Two of these walls close the seed hopper of a hanging bird feeder, hold up its roof and pass its whole weight to the hanging cable. Sizes are from the middle of the wall's foot.

- Below: the floor, hung from the wall by 3.5 x 45 mm screws 42 mm either side, which enter 26 mm. Together they pull 75 N.
- Inside: two clear panes, 2 mm thick, lean outward 11° from 21 mm either side at the foot. They reach 5.5 mm past the wall's inner face, may shift 1 mm endways, and slide in from above. The front one must also slide out upward, and either groove may hold it, as the two walls are alike.
- Above: a roof whose undersides slope at 27° and meet 180 mm up. Its front half is a lid, hinged 19 mm above that point.
- Outside: a cable eyelet, 32 mm below that point, pulls up with 96 N on a 3.5 mm screw that enters 15 mm. The 2.5 mm cable turns inward over the top. A suet cage is stapled on 70 mm up, 38.5 mm either side.
- Weather: rain and frost. Quantity: 40,000 a year.

The wall hangs by its top and carries at its foot, so the grain runs upright, along the pull. It is planed pine, 18 mm thick. The eyelet's pilot, 14 mm deep, then stops 4 mm short of the inner face.

A router cuts the outline and both grooves from the inner face in one setting. The grooves are 2.5 mm wide, which leaves the pane 0.5 mm of play, for when the wood is damp. Their depth of 6.5 mm takes the pane's edge and its endways shift, and leaves 11.5 mm of wood. They run out at foot and top, so the panes slide in from above and the cutter has a free way out.

The foot is 120 mm wide and the edges are waisted to 95 mm. The peak is rounded to 30 mm, which lowers it by 3.7 mm where the cable turns inward. The roof therefore bears on the slopes, from 14 mm out.

Two pilots in the foot, 2.5 mm wide and 25 mm deep, guide the floor screws into the end grain.

The part in FreeCAD (millimetres):

```python
"""End wall. Lies on its outer face, with its foot on y = 0."""

from math import radians, tan
import FreeCAD as App
import Part
from FreeCAD import Vector

WALL_T = 18
WALL_W, WAIST_W = 120, 95
WALL_H = 180  # to where the slopes meet, under the roof
PEAK_R = 30  # the rounded peak keeps clear of the lid's heel
WAIST_FROM, WAIST_TO = 27, 133  # above the floor
WALL_SCREW_Y = 42
GROOVE_Y, GROOVE_W = 21, 2.5  # from the middle, at the floor; width
GROOVE_DEPTH = 6.5
LEAN = 11  # grooves and panes, from upright
SLOPE = 27
EYE_DROP = 32  # eyelet screw below where the slopes meet
BODY_PILOT = (2.5, 25)
EYE_PILOT = (2.5, 14)
SIDES = (-1, 1)
WALL_PILOTS = [(x * WALL_SCREW_Y, WALL_T / 2) for x in SIDES]
EYE_SEAT = Vector(0, WALL_H - EYE_DROP, 0)

half = WALL_W / 2
waist_mid = (WAIST_FROM + WAIST_TO) / 2
eaves = WALL_H - half * tan(radians(SLOPE))

foot = Part.makePolygon([
    Vector(-half, WAIST_FROM, 0),
    Vector(-half, 0, 0),
    Vector(half, 0, 0),
    Vector(half, WAIST_FROM, 0),
])
right_waist = Part.Arc(
    Vector(half, WAIST_FROM, 0), Vector(WAIST_W / 2, waist_mid, 0), Vector(half, WAIST_TO, 0)
).toShape()
top = Part.makePolygon([
    Vector(half, WAIST_TO, 0),
    Vector(half, eaves, 0),
    Vector(0, WALL_H, 0),
    Vector(-half, eaves, 0),
    Vector(-half, WAIST_TO, 0),
])
left_waist = Part.Arc(
    Vector(-half, WAIST_TO, 0), Vector(-WAIST_W / 2, waist_mid, 0), Vector(-half, WAIST_FROM, 0)
).toShape()

outline = Part.Wire(foot.Edges + [right_waist] + top.Edges + [left_waist])
wall = Part.Face(outline).extrude(Vector(0, 0, WALL_T))
peak = [e for e in wall.Edges if e.CenterOfMass.y > WALL_H - 0.01]
wall = wall.makeFillet(PEAK_R, peak)

for s in SIDES:
    groove = Part.makeBox(
        GROOVE_W, 2 * WALL_H, GROOVE_DEPTH, Vector(-GROOVE_W / 2, -WALL_H, WALL_T - GROOVE_DEPTH)
    )
    groove.rotate(Vector(0, 0, 0), Vector(0, 0, 1), -s * LEAN)
    groove.translate(Vector(s * GROOVE_Y, 0, 0))
    wall = wall.cut(groove)

for x, z in WALL_PILOTS:
    body_pilot = Part.makeCylinder(BODY_PILOT[0] / 2, BODY_PILOT[1], Vector(x, 0, z), Vector(0, 1, 0))
    wall = wall.cut(body_pilot)
eye_pilot = Part.makeCylinder(EYE_PILOT[0] / 2, EYE_PILOT[1], EYE_SEAT)

result = wall.cut(eye_pilot)
Part.show(result)
```
